The front wall of our transformer tank needs stiffening from outside. The wall is 10 mm steel, 784 mm wide between the side walls and 1,155 mm high, welded all round. A fault can put 0.67 bar behind it before the relief valve has done its work.

Take x from the wall's vertical centre line and z from the tank floor. Cables run down the wall left of x = -144, and instrument brackets begin at x = +3. A gusset comes down to z = 1,063. Two cabinet brackets bridge the strip between, and leave 144 mm of depth from the wall.

It stands outdoors and is painted after welding. No water may collect behind it: any hollow will be closed at its ends and seal-welded. 200 a year.

The free strip lies left of the middle, so the stiffener divides the wall unevenly. I make it 120 wide, from x = -130 to -10. The wider bay left over is 402 mm. As a long clamped strip it sees 0.067 × 402² / (2 × 10²) = 54 MPa. That takes the stiffener as rigid. It ends on bare plate, 75 above the floor and 100 below the wall's top, and bends with the wall, so the true stress is higher. But the wall doesn't depend on it to hold: with no stiffener at all, a clamped strip 784 wide would see 0.067 × 784² / (2 × 10²) = 206 MPa, still below the 235 MPa at which S235 yields.

A flat bar on edge would stiffen too, but a channel with both legs on the wall supports it along two lines and makes a hollow that can be sealed. It is cut from 4 mm S235 and folded twice, 32 deep, with inside bends of R6. On a 300 mm strip of wall it raises the second moment of area from 25,000 to about 560,000 mm⁴, more than twentyfold.

It is 980 long and ends 8 below the gusset. The ends are cut square, so that flat caps can close them. There are no holes: each would let water into a space that can't be painted.

The part in CadQuery (millimetres):

```python
"""Front stiffener. Capped at both ends and seal-welded all round.

Here X runs up the wall, Y across it and Z out from it. The origin lies on the wall's
outer face at the middle of the length: 70 left of the wall's centre line, 565 above the tank floor.
"""

import cadquery as cq

FRONT_STIFF_W = 120
FRONT_STIFF_D = 32
FRONT_STIFF_T = 4
FRONT_STIFF_L = 980

span = FRONT_STIFF_W
depth = FRONT_STIFF_D
width = FRONT_STIFF_L
t = FRONT_STIFF_T
r = 1.5 * t  # inside bend radius

inside = (
    cq.Workplane("XY")
    .box(width, span - 2 * t, depth - t, centered=(True, True, False))
    .edges("|X and >Z")
    .fillet(r)
)

result = (
    cq.Workplane("XY")
    .box(width, span, depth, centered=(True, True, False))
    .edges("|X and >Z")
    .fillet(r + t)
    .cut(inside)
)
```
